Needed: the top plate of a plotter's foot, from which a stepper motor hangs with its shaft up. Datum: x outward from the foot's inner face, y backward from its middle, z from the plate's underside.

- Motor: NEMA 17, pilot 22 x 2, four M3 on a 31 mm square, threads 4.5 deep, M3 x 10 screws. Axis at x 34, y −11. Mass 0.22 kg.
- The belt pulls the shaft sideways with 30 N at z 16.
- Two legs below take M5 screws at x 16 and 36, y ±45.
- An upright plate, 6 thick from x 0, holds M4 nuts at x 3, y ±31.
- On the right foot only, a cable post stands at x 38, y 16, held by an M3 screw from below.
- The left foot is the mirror image of the right. 800 plates a year in all, and one part number is preferred.

With every hole going straight through and nothing on either face, one flat plate turned over serves both feet. That settles the process too: laser-cut acrylic, with the motor and post holes drilled.

I use 6 mm, which leaves 4 mm of an M3 x 10 screw for the motor's 4.5 mm threads. The belt's 30 N acts 13 mm above the plate's mid-plane, so 390 N mm on a section about 80 mm wide: below 1 MPa.

The outline is 46 x 110 over the legs, plus a 42 mm square tab under which the motor hangs. The pilot gets a 22.5 mm bore. The M4 holes would lie so close to the inner edge that only a sliver of acrylic remained, so they are slots open to that edge. The post's 3.4 mm hole is there on both sides and stays empty on the left.

The part in build123d (millimetres):

```python
"""Motor plate. Right foot as it lies; turned over, it serves the left."""

from build123d import *

CELL = 20  # grid of the legs, which are 20 x 40 profile
THIN = 6
EDGE_R = 1
CLEAR = {2: 2.4, 3: 3.4, 4: 4.5, 5: 5.5}
POST_THREAD = 3  # for a screw from under the plate
MOTOR_Y = -11
FOOT_W = 110
FOOT_L = THIN + 2 * CELL
LEG_Y = (FOOT_W - CELL) / 2
MOTOR_IN = 34  # from the leg plate's inner face
MOTOR_TAB = 42
MOTOR_BORE = 22.5  # NEMA 17 face: pilot 22, four M3 on a 31 square
TRAP_Y = 31  # M4 screws from the motor plate into nuts in the leg plate
FOOT_POST = (38, 16)
MOTOR_HOLES = 31
SIDES = (-1, 1)
LEG_TOP_SCREWS = [(THIN + CELL / 2 + k * CELL, s * LEG_Y) for s in SIDES for k in (0, 1)]
MOTOR_SCREWS = [(MOTOR_IN + a * MOTOR_HOLES / 2, MOTOR_Y + b * MOTOR_HOLES / 2) for a in SIDES for b in SIDES]
TRAP_SCREWS = [(THIN / 2, s * TRAP_Y) for s in SIDES]

with BuildPart() as plate:
    with BuildSketch() as outline:
        Rectangle(FOOT_L, FOOT_W, align=(Align.MIN, Align.CENTER))
        with Locations((MOTOR_IN, MOTOR_Y)):
            Rectangle(MOTOR_TAB, MOTOR_TAB)
        fillet(outline.vertices(), EDGE_R)
        with Locations((MOTOR_IN, MOTOR_Y)):
            Circle(MOTOR_BORE / 2, mode=Mode.SUBTRACT)
        for size, places in ((3, MOTOR_SCREWS), (5, LEG_TOP_SCREWS)):
            with Locations(*places):
                Circle(CLEAR[size] / 2, mode=Mode.SUBTRACT)
        with Locations(*[(0, y) for x, y in TRAP_SCREWS]):  # open to the edge, so that no thin web is left
            SlotCenterToCenter(THIN, CLEAR[4], mode=Mode.SUBTRACT)
    extrude(amount=THIN)
    with Locations((*FOOT_POST, THIN)):
        Hole(CLEAR[POST_THREAD] / 2)  # for the sleeve post, and unused on the left

result = plate.part
```
